- Joins a drone's motor, lamp, controller case and spray rod to the end of an arm tube. Datum: tube axis below the rotor axis; x outward, z up, mm.
- Tube: 40 mm, ending at x = 33.5. A 40 mm lamp spigot follows to x = 46, held by M2.5 side screws at x = 40.
- Motor foot: 82 mm across, at z = 24, with M3 threads at x = −24, 0, 24 and y = ±25.5. It draws air at x = ±12, from y = ±20 outward, 12 mm wide.
- Case tab on the same face: M3 screws at (−48, ±16).
- Rod bracket: bears at z = −35; its ears, 14.3 mm apart, take M4 screws at x = −35 and 13, z = −29.
- Load: 137 N up and 5 N m about the rotor axis.
- Vibration and spray. 2,000 a year.

Most interfaces run along the tube, so one constant section can hold them: a ring, a flat platform above and a lug below. At 2,000 a year an extrusion die pays and leaves little to mill.

The section is cut 98 mm long. Its bore is finished to 40.1 mm inside a 45 mm ring, and a 2 mm slit lets three M4 screws draw it shut. The middle screw clamps metal on metal, so the grip does not rely on the bracket. The lug is 14 mm wide to fit between the ears.

The platform is 60 mm wide and 3 mm thick. Scallops of 8 mm below it make room for the six motor screws. Four notches admit cooling air. The lug is cut back at both ends, beyond the bracket's screws. The 6061-T6 is anodised after machining.

CAD program (build123d, mm):

```python
"""Motor mount."""

import math
from build123d import *

CLEAR = {2.2: 2.4, 2.5: 2.9, 3: 3.4, 4: 4.5, 5: 5.5, 6: 6.6}  # clearance holes
PITCH = {2.5: 0.45, 3: 0.5, 4: 0.7, 5: 0.8, 6: 1}
TUBE_D = 40
TUBE_PLAY = 0.1
MOUNT_FROM, MOUNT_TO, MOUNT_D, MOUNT_TOP, MOUNT_W, MOUNT_T = -52, 46, 45, 24, 60, 3
SLIT, LUG_W, LUG_Z, LUG_FROM, LUG_TO, CLAMP_Z = 2, 14, -35, -46, 26, -29
ROD_X = -11
CLAMP_SCREWS = [ROD_X - 24, ROD_X, ROD_X + 24]  # the middle one draws the clamp shut on metal; the outer two also hold the rod's bracket
MOTOR_SCREWS = [(x, y) for x in (-24, 0, 24) for y in (-25.5, 25.5)]
SCALLOP_D = 8
INLETS = [(x, y) for x in (-12, 12) for y in (-26, 26)]
INLET_W = 12
LAMP_SCREW = 40
TAB_SCREWS, TAB_HOLE = [(-48, -16), (-48, 16)], (6, 7.5)
TAB_W = 38
HIGH = (Align.CENTER, Align.CENTER, Align.MAX)


def at(point, way):
    """A place whose z points along way."""
    return Plane(origin=point, z_dir=way).location


def outline(points, plane=Plane.XY):
    return plane * Face(Wire.make_polygon(points))


def spun(profile):
    """Revolves (radius, z) points about z."""
    return Solid.revolve(outline(profile, Plane.XZ), 360, Axis.Z)


def spun_x(profile):
    """Revolves (x, radius) points about x."""
    return Solid.revolve(outline(profile), 360, Axis.X)


def bore(place, d, depth, point=False):
    """A hole from a place down its -z, with the drill's point if it is blind."""
    return place * spun([(0, 0), (d / 2, 0), (d / 2, -depth), (0, -depth - 0.3 * d * point)])


def tapped(place, d, depth, drilled):
    """A blind tapped hole: the thread at its major diameter, the tap drill beyond it."""
    core = (d - PITCH[d]) / 2
    return place * spun([(0, 0), (d / 2, 0), (d / 2, -depth), (core, -depth), (core, -drilled), (0, -drilled - 0.6 * core)])


def radial(x, angle, r):
    """A place on a cylinder round x, at an angle from the top."""
    return Pos(x, 0, 0) * Rot(angle, 0, 0) * Pos(0, 0, r)


def mount_section():
    with BuildSketch() as section:
        Circle(MOUNT_D / 2)
        with Locations((0, MOUNT_TOP)):
            Rectangle(MOUNT_W, MOUNT_T, align=(Align.CENTER, Align.MAX))
            Rectangle(TAB_W, MOUNT_TOP, align=(Align.CENTER, Align.MAX))
        Rectangle(LUG_W, -LUG_Z, align=(Align.CENTER, Align.MAX))
        fillet(section.vertices(), 0.6)
    return section.sketch


LUG_ROOT = -MOUNT_D / 2


def inlets(length):
    """Slots that run outward from the places of the air inlets."""
    with BuildSketch() as slots:
        with Locations([(x, y + math.copysign(length / 2, y)) for x, y in INLETS]):
            SlotCenterToCenter(length, INLET_W, rotation=90)
    return slots.sketch


r = (TUBE_D + TUBE_PLAY) / 2
with BuildPart() as mount:
    extrude(Plane.YZ.offset(MOUNT_FROM) * mount_section(), MOUNT_TO - MOUNT_FROM)
    add(spun_x([(MOUNT_FROM, 0), (MOUNT_FROM, r + 0.5), (MOUNT_FROM + 0.5, r), (MOUNT_TO, r), (MOUNT_TO, 0)]), mode=Mode.SUBTRACT)
    Box(200, SLIT, 50, align=HIGH, mode=Mode.SUBTRACT)
    for x, side in ((LUG_FROM, Align.MAX), (LUG_TO, Align.MIN)):
        with Locations((x, 0, LUG_ROOT)):
            Box(50, 50, 50, align=(side, Align.CENTER, Align.MAX), mode=Mode.SUBTRACT)
    for x in CLAMP_SCREWS:
        add([bore(at((x, -LUG_W / 2, CLAMP_Z), (0, -1, 0)), CLEAR[4], LUG_W / 2), bore(at((x, 0, CLAMP_Z), (0, -1, 0)), 4, LUG_W / 2)], mode=Mode.SUBTRACT)
    for x, y in MOTOR_SCREWS:
        add([bore(Pos(x, y, MOUNT_TOP), CLEAR[3], MOUNT_T), bore(Pos(x, y, MOUNT_TOP - MOUNT_T), SCALLOP_D, 50)], mode=Mode.SUBTRACT)
    extrude(Pos(0, 0, MOUNT_TOP) * inlets(MOUNT_W), -MOUNT_T, mode=Mode.SUBTRACT)
    add([tapped(Pos(x, y, MOUNT_TOP), 3, *TAB_HOLE) for x, y in TAB_SCREWS], mode=Mode.SUBTRACT)
    add([bore(radial(LAMP_SCREW, a, MOUNT_D / 2), 2.5, 5) for a in (90, 270)], mode=Mode.SUBTRACT)  # M2.5

result = mount.part
```
